- A ring round the body of a three-fingered claw, from which the fingers' links hang.
- The body is a steel cylinder of 35 mm. The ring slides on from below, must be set in height and angle, and must then stay put.
- Three links at 120 degrees. Each is a fork with 3.4 mm between its cheeks and turns on a 3 mm pin, 26 mm from the body's axis. All three pins lie at one height.
- The forks' cheeks are rounded at 3.5 mm about the pin, so between the pin and the body they swing in to 26 − 3.5 = 22.5 mm from the body's axis. Beyond that radius their space must stay free, except inside the forks.
- Load: about 8 N up on each pin when the claw grips; knocks when it lands on the toys.
- Seen by players, and handled in service.
- 400 a year.

The forks leave room only for thin lugs, so the piece is a ring with three arms. Milled from a sawn disc of free-cutting steel, ring and lugs are one, and the pin holes keep their angles without a welding jig. Chrome plating gives the finish; bore and thread are masked.

The ring is 43 mm across and 8 mm high. Its bore of 35.1 mm slides on the body with 0.1 mm of play. One M3 set screw, midway between two lugs, locks height and angle, and its key reaches it there past the links.

Each lug is 3 mm thick, which leaves 0.2 mm on either side in the fork. It reaches 4 mm beyond the pin's centre. The 3.1 mm hole lets the pin turn. Gripping stresses the lug's root by only about 1 MPa: 8 N × 4.5 mm over 32 mm³. The 1.6 mm fillets at the roots are there for the knocks. They are wider than the gap in the fork, but where the cheeks begin, 1.7 mm from the lug's middle, they reach only 22.2 mm from the body's axis, 0.3 mm short of the cheeks. A link pushed sideways touches a fillet after about 0.15 mm, just before it would touch the lug's face.

The part in CadQuery (millimetres):

```python
"""Link collar."""

import math
import cadquery as cq


def polar(length, degrees):
    return cq.Vector(length * math.cos(math.radians(degrees)), length * math.sin(math.radians(degrees)), 0)


FINGERS = (0, 120, 240)
HOUSING = 35
COLLAR = 43
COLLAR_HIGH = 8
BLADE = 3
LINK_PIVOT = cq.Vector(26, 0, -40)
EYE = 4
PIN_HOLE = 3.1


def holes(body, seats, diameter, depth):
    """Round holes, from each seat to depth below it."""
    for seat in seats:
        body = body.cut(cq.Workplane(seat).circle(diameter / 2).extrude(-depth))
    return body


COLLAR_BORE = HOUSING + 0.1
LUG_HOLES = [
    cq.Plane(origin=polar(LINK_PIVOT.x, a) + polar(BLADE / 2, a + 90), normal=polar(1, a + 90)) for a in FINGERS
]
COLLAR_SCREW = cq.Plane(origin=polar(COLLAR / 2, 60), normal=polar(1, 60))


def star(core, arm, reach, blend, high):
    """A disc with an arm for each finger."""
    body = cq.Workplane("XY").circle(core / 2).extrude(high / 2, both=True)
    for a in FINGERS:
        body = body.union(
            cq.Workplane("XY").box(reach, arm, high, centered=(False, True, True)).rotate((0, 0, 0), (0, 0, 1), a)
        )
    return (
        body.edges("|Z")
        .filter(lambda e: abs(math.hypot(e.Center().x, e.Center().y) - core / 2) < 0.01)
        .fillet(blend)
    )


collar = star(COLLAR, BLADE, LINK_PIVOT.x + EYE, 1.6, COLLAR_HIGH)
collar = collar.cut(cq.Workplane("XY").circle(COLLAR_BORE / 2).extrude(COLLAR_HIGH, both=True))
collar = holes(collar, LUG_HOLES, PIN_HOLE, BLADE)
collar = holes(collar, [COLLAR_SCREW], 3, 6)

result = collar
```
